Boxes of 400 × 300 mm and up to 15 kg ride on this open tray of an indoor robot, and are loaded from either side. It hangs between two columns, each 190 mm wide, with flat faces 390 mm apart. Taking the middle of the tray's underside as datum, each column has M4 threads 13 mm up, at 46 and 56 mm to each side, and a support under each end has M3 threads 28 mm to each side and 21 mm in from the column. The tray goes in sideways after the columns are up, must not overhang the robot's base, whose sides bow out with a radius of 1500 mm to a width of 468 mm at the middle, and is wiped with disinfectant. The robot drives with one column ahead, and brakes at up to about 4 m/s² when lightly loaded. Three per robot make 2,400 a year.

One sheet of 2.5 mm 5052 aluminium, laser cut, bent and powder coated, gives floor, end flanges and side lips without a joint that holds dirt.

- **Strength:** 147 N spread over 390 mm gives 7.2 N m, or 16 MPa on the 432 mm wide floor.
- **Ends:** flanges 20 mm high take four M4 screws each. The tray is 0.4 mm short of each column, so it slides in after painting, and the screws draw the flanges up. A box that slides when the robot brakes meets the front flange, 17.5 mm above the floor, with the column behind it.
- **Sides:** lips bent up 35 degrees stand about 6 mm above the floor. They stop a box that slides sideways, and it is easily lifted over them. Over the lips the tray is 453 mm wide. At the lips' ends, 134 mm from the middle, the base has narrowed to 456 mm: a tray 465 mm wide would overhang it there by 4.5 mm a side, and this one stays 1.5 mm inside. The flat floor is 432 mm wide, which takes the 400 mm box.
- **Floor:** the four M3 screws are countersunk, so boxes slide over them.
- **Corners:** the floor's corners are rounded to 50 mm and the flanges fall to 12 mm at their ends, so nothing sharp meets a passing leg.

CAD program (CadQuery, mm):

```python
"""Tray."""

import math
import cadquery as cq

CLEAR = {2: 2.4, 3: 3.4, 4: 4.5, 5: 5.5, 6: 6.6}
SINK = 2.24  # ISO 10642 head over thread diameter
COLUMN_Y = 195
TRAY_W, TRAY_FLAT_W, TRAY_R, TRAY_T = 453, 432, 50, 2.5  # the base is only 456 wide at the lips' ends
TRAY_PLAY = 0.4  # a side, for paint and bend tolerance; the screws draw the flanges up to the columns
TRAY_END = COLUMN_Y - TRAY_PLAY
LIP_L, LIP_ANGLE, LIP_R = 276, 35, 4
FLANGE_L, FLANGE_H, FLANGE_END_H, FLANGE_FLAT = 312, 20, 12, 176
FLANGE_SCREWS_X, FLANGE_SCREW_Z = (-56, -46, 46, 56), 13
TRAY_SCREW = (28, 174)


def tan(degrees):
    return math.tan(math.radians(degrees))


def make_flanges():
    """The middle strip with its two upright flanges; the inside bend radius is one thickness."""
    inside = (
        cq.Workplane("XY", origin=(0, 0, TRAY_T))
        .box(FLANGE_L, 2 * (TRAY_END - TRAY_T), FLANGE_H, centered=(True, True, False))
        .edges("|X and <Z")
        .fillet(TRAY_T)
    )
    flanges = (
        cq.Workplane("XY")
        .box(FLANGE_L, 2 * TRAY_END, FLANGE_H, centered=(True, True, False))
        .edges("|X and <Z")
        .fillet(2 * TRAY_T)
        .cut(inside)
    )
    for way in (-1, 1):  # the flanges fall toward their ends
        slope = [(way * FLANGE_FLAT / 2, FLANGE_H), (way * FLANGE_L / 2, FLANGE_H), (way * FLANGE_L / 2, FLANGE_END_H)]
        flanges = flanges.cut(cq.Workplane("XZ").polyline(slope).close().extrude(COLUMN_Y, both=True))
    return flanges


def make_lips():
    """The cross strip with its two raised lips; the inside bend radius is one thickness."""
    knee = TRAY_FLAT_W / 2 + 2 * TRAY_T * tan(LIP_ANGLE / 2)
    rise = (TRAY_W / 2 - knee) * tan(LIP_ANGLE)
    flat = TRAY_FLAT_W / 2
    s, c = math.sin(math.radians(LIP_ANGLE)), math.cos(math.radians(LIP_ANGLE))
    return (
        cq.Workplane("XZ")
        .moveTo(0, 0)
        .lineTo(flat, 0)
        .tangentArcPoint((flat + 2 * TRAY_T * s, 2 * TRAY_T * (1 - c)), relative=False)
        .lineTo(TRAY_W / 2, rise)
        .lineTo(TRAY_W / 2 - TRAY_T * s, rise + TRAY_T * c)
        .lineTo(flat + TRAY_T * s, TRAY_T * (2 - c))
        .tangentArcPoint((flat, TRAY_T), relative=False)
        .lineTo(0, TRAY_T)
        .close()
        .extrude(LIP_L / 2, both=True)
        .mirror("YZ", union=True)
    )


def is_corner(edge):
    """An edge through the metal at the end of a lip or a flange."""
    at = edge.Center()
    return (
        edge.geomType() == "LINE"
        and abs(edge.Length() - TRAY_T) < 0.01
        and (abs(at.x) > TRAY_W / 2 - TRAY_T or abs(at.z - FLANGE_END_H) < 0.01)
    )


def make_tray():
    plate = (
        cq.Workplane("XY")
        .rect(TRAY_FLAT_W, 2 * (TRAY_END - 2 * TRAY_T))
        .extrude(TRAY_T)
        .edges("|Z")
        .fillet(TRAY_R)
    )
    flange_screws = (
        cq.Workplane("XZ")
        .pushPoints([(x, FLANGE_SCREW_Z) for x in FLANGE_SCREWS_X])
        .circle(CLEAR[4] / 2)
        .extrude(COLUMN_Y, both=True)
    )
    return (
        make_flanges()
        .union(make_lips())
        .union(plate)
        .edges()
        .filter(is_corner)
        .fillet(LIP_R)  # no sharp corner meets a leg
        .cut(flange_screws)
        .copyWorkplane(cq.Workplane("XY", origin=(0, 0, TRAY_T)))
        .rarray(2 * TRAY_SCREW[0], 2 * TRAY_SCREW[1], 2, 2)
        .cskHole(CLEAR[3], SINK * 3, 90)
    )


result = make_tray()
```
